Each of a roller table's four legs needs a head by which it can be bolted under the table's side and taken off again; that makes 80 a year. Taking the leg's axis as datum, the leg is an 80 x 40 mm tube with its long side along the table. The flange above it is 4 mm thick and 35 mm wide, and takes M8 screws on a line 2 mm from the axis toward the table's middle. Nothing may stand out past the leg's outer face. A leg carries about 0.9 kN, and some 235 N sideways when boxes are pushed across.

With nothing allowed outside the leg's face, the bolts have to go in front of the leg and behind it. The cap is therefore a strip as wide as the leg, 40 mm, and longer than it: 140 mm.

The holes are 58 mm each side of the axis. That is 18 mm from the leg's face, so a 13 mm screw head leaves 11.5 mm for the weld and a key. Both 9 mm holes lie 2 mm off centre to meet the flange's line.

The leg's weight goes straight up through the tube's walls, and the overhanging ends only hold the bolts. S235 of 8 mm is stiff enough for that and welds well to a thinner tube. The piece is laser-cut with 4 mm corners, and painted after welding. Since both holes share the same offset, one shape fits every leg, turned round for the other side.

CAD program (build123d, mm):

```python
"""Leg cap."""

from collections import namedtuple
from build123d import *

FRONT, REAR, FAR, NEAR, UP, DOWN = (Vector(v) for v in ((1, 0, 0), (-1, 0, 0), (0, 1, 0), (0, -1, 0), (0, 0, 1), (0, 0, -1)))
SIDES = (-1, 1)
Tube = namedtuple("Tube", "w h wall")
CLEAR = {3: 3.4, 4: 4.5, 5: 5.5, 6: 6.6, 8: 9, 10: 11, 12: 13.5, 16: 16.5}
PLATE = 8
TABLE_SCREW_Y = 648
LEG = Tube(80, 40, 4)
LEG_Y = 650
LEG_CAP_SCREWS = 58


def facing(point, way=UP, x=None):
    """A place whose z axis points along way."""
    return Plane(origin=point, x_dir=x, z_dir=way).location


def boss(d, way, length, *points, mode=Mode.ADD):
    with Locations(*[facing(p, way) for p in points]):
        Cylinder(d / 2, length, align=(Align.CENTER, Align.CENTER, Align.MIN), mode=mode)


def drill(d, way, depth, *points):
    boss(d, way, depth, *points, mode=Mode.SUBTRACT)


def across(way, start=0):
    """The sketch plane square to an axis, with z upward in it where it can be."""
    return Plane(origin=way * start, x_dir=FAR if way.X else FRONT, z_dir=NEAR if way.Y else way)


def plate(way, thickness, *corners, radius=0, mode=Mode.ADD):
    """A flat outline, half its thickness to each side of the sketch plane. Two corners give a rectangle."""
    if len(corners) == 2:
        (u0, v0), (u1, v1) = corners
        corners = ((u0, v0), (u1, v0), (u1, v1), (u0, v1))
    with BuildSketch(across(way, -thickness / 2)) as outline:
        Polygon(*corners, align=None)
        if radius:
            fillet(outline.vertices(), radius)
    extrude(outline.sketch, thickness, dir=way, mode=mode)


with BuildPart() as part:
    plate(UP, PLATE, (-LEG_CAP_SCREWS - 12, -LEG.h / 2), (LEG_CAP_SCREWS + 12, LEG.h / 2), radius=4)
    drill(CLEAR[8], UP, PLATE, *[(s * LEG_CAP_SCREWS, TABLE_SCREW_Y - LEG_Y, -PLATE / 2) for s in SIDES])

result = part.part
```
